- Holds an M12 tool socket on the side of a robot's round tool end.
- The socket has an M10 × 0.75 thread, 7 mm long, a 14 mm hexagon and an O-ring of 10 × 1 mm under it.
- Datum: the centre of a flat on the tool end, 35 mm along the arm's axis and 18.5 mm across. It has a 10.2 mm hole in the middle, with an O-ring 10 × 1.5 mm in a recess 14 mm across, and two M3 threads 12.5 mm either side along the axis, 4.3 mm deep.
- M3 × 6 cap screws are used, with 5.5 mm heads.
- The socket's wires must not be twisted when it goes on the arm.
- IP67; plugs are pushed and pulled by hand. 2,000 pieces a year.

A plate that is screwed on without turning lets the socket be tightened beforehand, so its wires stay straight. It is flat and small: laser cut from 5052-H32 sheet, tapped, tumbled and anodised.

The outline is 33 × 18 mm with 5 mm corners, just inside the flat, so both faces seal on flat metal: the tool end's O-ring below, the socket's above.

At 2.5 mm thick it gives the M10 × 0.75 thread 2.5 / 0.75 = 3.3 turns, enough for a hand-held plug. The M3 × 6 screws then enter 6 − 2.5 = 3.5 mm, within the 4.3 mm threads.

Two 3.4 mm holes lie 12.5 mm from the middle. There the screw heads clear the hexagon's corners by 12.5 − 2.75 − 8.1 = 1.65 mm, and 2.3 mm of plate remains beyond each hole.

The part in OpenSCAD (millimetres):

```openscad
// Socket plate. One O-ring seals the socket on it, another seals it on the tool end.

$fn = 96;
eps = 0.01;

PORT_D = 10;
PORT_SCREW = 12.5;
PORT_PLATE = [33, 18, 5];  // length, width and corners of the black plate under the tool socket
PORT_PLATE_T = 2.5;

CLEAR_M3 = 3.4;
PORT_SCREWS = [[PORT_SCREW, 0], [-PORT_SCREW, 0]];

module rounded_rectangle(length, width, r) {
    offset(r = r)
        square([length - 2 * r, width - 2 * r], center = true);
}

// Through holes down from z = top.
module holes(d, points, top, depth) {
    for (p = points)
        translate([p[0], p[1], top - depth - eps])
            cylinder(d = d, h = depth + 2 * eps);
}

difference() {
    linear_extrude(height = PORT_PLATE_T)
        rounded_rectangle(PORT_PLATE[0], PORT_PLATE[1], PORT_PLATE[2]);
    holes(PORT_D, [[0, 0]], PORT_PLATE_T, PORT_PLATE_T);
    holes(CLEAR_M3, PORT_SCREWS, PORT_PLATE_T, PORT_PLATE_T);
}
```
